The electronics tube of our underwater vehicle needs a rear closure through which every cable passes. It works at 80 m (0.8 MPa from outside) in fresh and sea water; 50 a year.

It sits on a flange 115 mm in diameter with an 84 mm opening. The flange has eight M3 threads on a 106.7 mm circle and a face O-ring between 90 and 94 mm.

It takes fifteen M10 fittings. Each has a 15 mm shank, seals with a 10 × 1.5 mm O-ring under its head, and is held by a nut inside, 5 mm high and 14 mm across flats. Twelve have round heads of 15.5 mm with a 12 mm hexagon on top; three have hexagons of 16 mm across flats, and one of these, the main switch, has an 18 mm knob over its hexagon. Every head and nut must be reachable with a socket. The nuts have to pass into the 84 mm opening, since the cap is cabled before it goes on.

Fifteen holes in a small disc under pressure call for metal. I turn it from 6061, drill and mill the ports, and anodise it against sea water.

The ports lie on two rings: ten at a radius of 33.5 mm and five at 16 mm, turned 18° so that they fall between the outer ones. All are at least 18.8 mm apart, enough for a thin socket. The main switch still misses that need: no 16 mm socket passes its 18 mm knob, and no shape of the cap can change that. I have it go in first, while there is room to hold its hexagon with an open spanner no more than 5 mm thick; to change it later, its neighbours must come out. The lead engineer has to choose: allow the spanner for this one head, or buy a switch whose knob is under 16 mm wide. The outer nuts' corners reach 33.5 + 8.1 = 41.6 mm, just inside the opening's 42 mm.

The disc is 8 mm thick. A pilot 1 mm high and 83.9 mm wide centres it in the flange; a 1 mm recess outside, 84 mm wide, keeps 8 mm at the ports, so 7 mm of shank is left for the nut. The three 16 mm hexagons sit on the outer ring, where a corner pointing outward would reach 33.5 + 9.2 = 42.7 mm and ride on the recess's edge, and the O-ring would not seal. They go in with a flat outward, which takes 41.8 of the 42 mm. Each port is 10.1 mm, with a seat 13.8 mm wide and 1.15 mm deep that squeezes the O-ring by 23%.

As a plain plate over 84 mm it sees 1.24 × 0.8 × 42² / 8² = 27 MPa. Between the holes and their seats only about 37% of the bending section remains, so about 73 MPa, against a yield of 276.

The part in build123d (millimetres):

```python
"""Main cap."""

import math
from collections import namedtuple
from functools import cache
from build123d import *

LEAD_IN = 0.5
Hull = namedtuple("Hull", "d tube_d stock_bore bore way bolt_circle bolts cap length face_ring stern z entry")
MAIN = Hull(115, 114, 96, 99, 84, 106.7, 8, 8, 300, 90, -154, 184, 180)
CAP_HOLE, CAP_GRIP, CAP_COUNTERBORE, CAP_PILOT, CAP_RECESS, PILOT_PLAY = 3.1, 6, 6, 1, 1, 0.1
PORT_D, PORT_SEAT_D, PORT_SEAT = 10.1, 13.8, 1.15  # M10 bulkhead port with a 10 x 1.5 O-ring
PORT_RINGS = [(33.5, 10, 0), (16, 5, 18)]  # radius, count, first angle, clockwise from -x (the vehicle's port side); 18.8 apart or more, to leave room for a socket
BELOW = (Align.CENTER, Align.CENTER, Align.MAX)


def half_section(points, rounds=()):
    """Half of a turned piece, through its axis z. points: (radius, z), or (radius, z, chamfer); rounds: (radius, z, fillet)."""
    with BuildSketch(Plane.XZ) as section:
        Polygon(*[p[:2] for p in points], align=None)
        for p in points:
            if len(p) > 2:
                chamfer(section.vertices().sort_by_distance((*p[:2], 0))[0], p[2])
        for p in rounds:
            fillet(section.vertices().sort_by_distance((*p[:2], 0))[0], p[2])
    return section.sketch


def drill(d, depth):
    Cylinder(d / 2, depth, align=BELOW, mode=Mode.SUBTRACT)


def polar(radius, degrees):
    return radius * math.cos(math.radians(degrees)), radius * math.sin(math.radians(degrees))


def bolts(hull):
    """The places of the cap screws."""
    return [polar(hull.bolt_circle / 2, 360 * k / hull.bolts) for k in range(hull.bolts)]


PORT_PLACES = [(r, 180 - first - 360 * k / count) for r, count, first in PORT_RINGS for k in range(count)]
MAIN_PORTS = [polar(*place) for place in PORT_PLACES]


def cap_section(hull):
    pilot = (hull.way - PILOT_PLAY) / 2
    return half_section([(0, -CAP_PILOT), (pilot, -CAP_PILOT, 0.3), (pilot, 0), (hull.d / 2, 0, 0.3), (hull.d / 2, hull.cap, LEAD_IN), (0, hull.cap)])


def port_face(hull):
    """Where the penetrators seat, above the cap's joint face."""
    return hull.cap - CAP_RECESS if hull is MAIN else hull.cap


def cap(hull, ports=()):
    with BuildPart() as part:
        revolve(cap_section(hull), Axis.Z)
        with Locations([(*p, hull.cap) for p in bolts(hull)]):
            drill(CAP_HOLE, hull.cap)
            if hull.cap > CAP_GRIP:
                drill(CAP_COUNTERBORE, hull.cap - CAP_GRIP)
        if hull is MAIN:
            with Locations((0, 0, hull.cap)):
                drill(hull.way, CAP_RECESS)
        if ports:
            with Locations([(*p, port_face(hull)) for p in ports]):
                drill(PORT_D, hull.cap + CAP_PILOT)
                drill(PORT_SEAT_D, PORT_SEAT)
    return part.part


@cache
def make_main_cap():
    return cap(MAIN, MAIN_PORTS)


result = make_main_cap()
```
